- Floor and both end walls of a cargo robot's welded, splash-proof hull; 150 a year.
- Datum: ground midway between the axles; x right, y forward, z up, mm. Ends alike unless stated.
- Side plates: inner faces x ±207. Outline: underside z 130, 45° chin to y ±400, upright to z 241, 45° slope to y ±389, where the ledges butt on: x ±179 to ±207 in front, ±108 to ±207 at the rear.
- Drive belts: radius 29.7 about y ±255, z 165.
- Stiffeners on the side plates: x ±201 to ±207, y −305 to 305, down to z 134. Front gearboxes: radius 30 about y 255, z 165.
- Each nose: M8 at x ±112, z 225; M12 sockets at x −142, z 192 and 225; cover M4 at x ±193, z 204 and 153 (chin).
- Rear nose: M4 at x −12 and 72, z 192.
- Floor, M6: x ±11, y ±332.
- Floor, M4: (±11, 57/133), (±69, 57/133), (104, −128/−72), (24/112, −20), (±143, ±110), (±60, −298/−170).
- Floor, M3: x −115/−60/−5, y −85/−15.
- Loads: 13 kg of batteries; 1,000 N toward the hull's middle at either end: on the bumper that the M8 points hold, as far out as x ±240, or on the scanner shelf at z 37, which hangs from the bumper's arms and is stayed to the M6 points.

The pan has to close the hull underneath and at both ends with as few seams as possible. I cut it from one 3 mm sheet of 5052-H32, which welds and folds well, and give it six bends of 4 mm inside radius. That leaves only the long edges to weld to the side plates, and the short ends of the slopes to the ledges.

The stiffeners limit the floor's thickness. Their lower edges are at 134 mm and the floor's upper face at 133, so 1 mm is left. The front gearboxes' lowest point is at 165 − 30 = 135 mm and the belts' at 165 − 29.7 = 135.3 mm, which leaves 2 and 2.3 mm.

Floor units sit on self-clinching studs and standoffs, and the cover and M6 points get clinch nuts, so the holes are cut to those bodies: 4 mm for M4 studs, 5.4 for M4 nuts and 8.7 for M6 nuts. Clinched studs leave no open hole for splashes. The bumper bolts pass through 9 mm holes. Water that does get in leaves by two 8 mm holes for drain valves, one near each end of the floor.

The part in CadQuery (millimetres):

```python
"""Belly pan."""

from math import radians, sin, tan
import cadquery as cq

CLEAR = {3: 3.4, 4: 4.5, 5: 5.5, 6: 6.6, 8: 9}  # ISO 273 clearance holes
CLINCH = {3: (4.2, 6.3, 1.5), 4: (5.4, 7.9, 2), 5: (6.4, 8.7, 2), 6: (8.7, 11, 4)}  # clinch nuts: hole, body, height
STUD_D = 4
STANDOFF_D = 4.2
ENDS = SIDES = (1, -1)
HULL_HALF = 207
HULL_T = 3
HULL_R = 4
SHEET_T = 2
BELLY, CHIN, KNEE, TOP = 130, 170, 245, 365  # heights
NOSE = 402
SHOULDER = NOSE - (TOP - KNEE)
S45 = sin(radians(45))
FLOOR = BELLY + HULL_T
PAN_NOSE = NOSE - SHEET_T
SCREW_X = 193
CHIN_SCREW_RUN = 26
CHIN_SCREWS = [(side * SCREW_X, CHIN_SCREW_RUN) for side in SIDES]
NOSE_SCREWS = [(side * SCREW_X, 204) for side in SIDES]
GASKET_GAP = 2
LEDGE_DEPTH = SHEET_T + GASKET_GAP
LEDGE_END = 155
DRAINS, DRAIN_D = [(-60, end * 342) for end in ENDS], 8
PORT_X = -142
PORT_ZS = (225, 192)
PORT_HOLE = 12.3
BUMPER_Z = 225
ARM_X = 112
ARMS = [(side * ARM_X, BUMPER_Z) for side in SIDES]
STAY_SCREWS = [(-11, 332), (11, 332)]
BATTERY_Y = -234
TRAY_STUDS = [(x, y) for x in (-60, 60) for y in (-64, 64)]
FUSE_AT = (30, 192)
FUSE_STUDS = [(-42, 0), (42, 0)]
DRIVERS_AT = [(-40, 95), (40, 95)]
DRIVER_STUDS = [(x, y) for x in (-29, 29) for y in (-38, 38)]
CONTACTOR_AT = (104, -100)
CONTACTOR_STUDS = [(0, -28), (0, 28)]
BUS_AT = (68, -20)
BUS_STUDS = [(-44, 0), (44, 0)]
GUARD_X = 158
GUARD_STUDS = [(-15, -110), (-15, 110)]
BOARD_AT = (-60, -50)
BOARD_HOLES = [(x, y) for x in (-55, 0, 55) for y in (-35, 35)]


def chin(end):
    return cq.Plane((0, end * NOSE, CHIN), (end, 0, 0), (0, end, -1))


def facing(end, y):
    """Upright at y, looking toward that end; its y is the height."""
    return cq.Plane((0, y, 0), (-end, 0, 0), (0, end, 0))


def downhill(run, depth=0):
    """(y, z) of a point of the front slope."""
    return SHOULDER + (run - depth) * S45, TOP - (run + depth) * S45


def around(at, points):
    return [(at[0] + x, at[1] + y) for x, y in points]


UNIT_STUDS = [*around(DRIVERS_AT[0], DRIVER_STUDS), *around(DRIVERS_AT[1], DRIVER_STUDS), *around(CONTACTOR_AT, CONTACTOR_STUDS), *around(BUS_AT, BUS_STUDS)]
SHEET_STUDS = [(side * (GUARD_X + x), y) for side in SIDES for x, y in GUARD_STUDS] + around((0, BATTERY_Y), TRAY_STUDS)
PAN_STUDS = UNIT_STUDS + SHEET_STUDS


def fillet_bends(body, corners, radius):
    """Round the edges along x that pass through the (y, z) corners."""
    edges = [body.edges(cq.selectors.NearestToPointSelector((0, p.x, p.y))).val() for p in corners]
    return body.newObject(edges).fillet(radius)


def folded(points, thickness, radius, half_width):
    """A folded sheet, all bends to the left: the metal lies left of the line through the (y, z) points."""
    line = [cq.Vector(*p) for p in points]
    ways = [(b - a).normalized() for a, b in zip(line, line[1:])]
    lefts = [cq.Vector(-w.y, w.x) for w in [ways[0], *ways, ways[-1]]]
    other = [p + (a + b) * (thickness / (1 + a.dot(b))) for p, a, b in zip(line, lefts, lefts[1:])]
    outline = [(p.x, p.y) for p in line + other[::-1]]
    sheet = cq.Workplane("YZ").polyline(outline).close().extrude(half_width, both=True)
    sheet = fillet_bends(sheet, other[1:-1], radius)
    return fillet_bends(sheet, line[1:-1], radius + thickness)


def holes(body, plane, points, diameter, depth):
    """Round holes, sunk from the plane against its z."""
    return body.cut(cq.Workplane(plane).pushPoints(points).circle(diameter / 2).extrude(-depth))


def level(z):
    return cq.Plane((0, 0, z), (1, 0, 0), (0, 0, 1))


def nose_holes(body, end, screw_hole, port_hole):
    """What passes through a cover and the pan behind it."""
    face, depth = facing(end, end * NOSE), SHEET_T + HULL_T
    body = holes(body, face, ARMS, CLEAR[8], depth)
    body = holes(body, face, [(-end * PORT_X, z) for z in PORT_ZS], port_hole, depth)
    body = holes(body, face, NOSE_SCREWS, screw_hole, depth)
    return holes(body, chin(end), CHIN_SCREWS, screw_hole, depth + 1)


corner = CHIN + SHEET_T * tan(radians(22.5))
sill = [downhill(run, LEDGE_DEPTH) for run in ((PAN_NOSE - SHOULDER) / S45 + LEDGE_DEPTH, LEDGE_END)]
half = [(PAN_NOSE - corner + BELLY, BELLY), (PAN_NOSE, corner), *sill]
pan = folded([(-y, z) for y, z in half[::-1]] + half, HULL_T, HULL_R, HULL_HALF)
for end in ENDS:
    pan = nose_holes(pan, end, CLINCH[4][0], PORT_HOLE)
pan = holes(pan, level(FLOOR), PAN_STUDS, STUD_D, HULL_T)
pan = holes(pan, facing(-1, -PAN_NOSE), around(FUSE_AT, FUSE_STUDS), STUD_D, HULL_T)
pan = holes(pan, level(FLOOR), around(BOARD_AT, BOARD_HOLES), STANDOFF_D, HULL_T)
pan = holes(pan, level(FLOOR), [(x, end * y) for end in ENDS for x, y in STAY_SCREWS], CLINCH[6][0], HULL_T)
pan = holes(pan, level(FLOOR), DRAINS, DRAIN_D, HULL_T)

result = pan
```
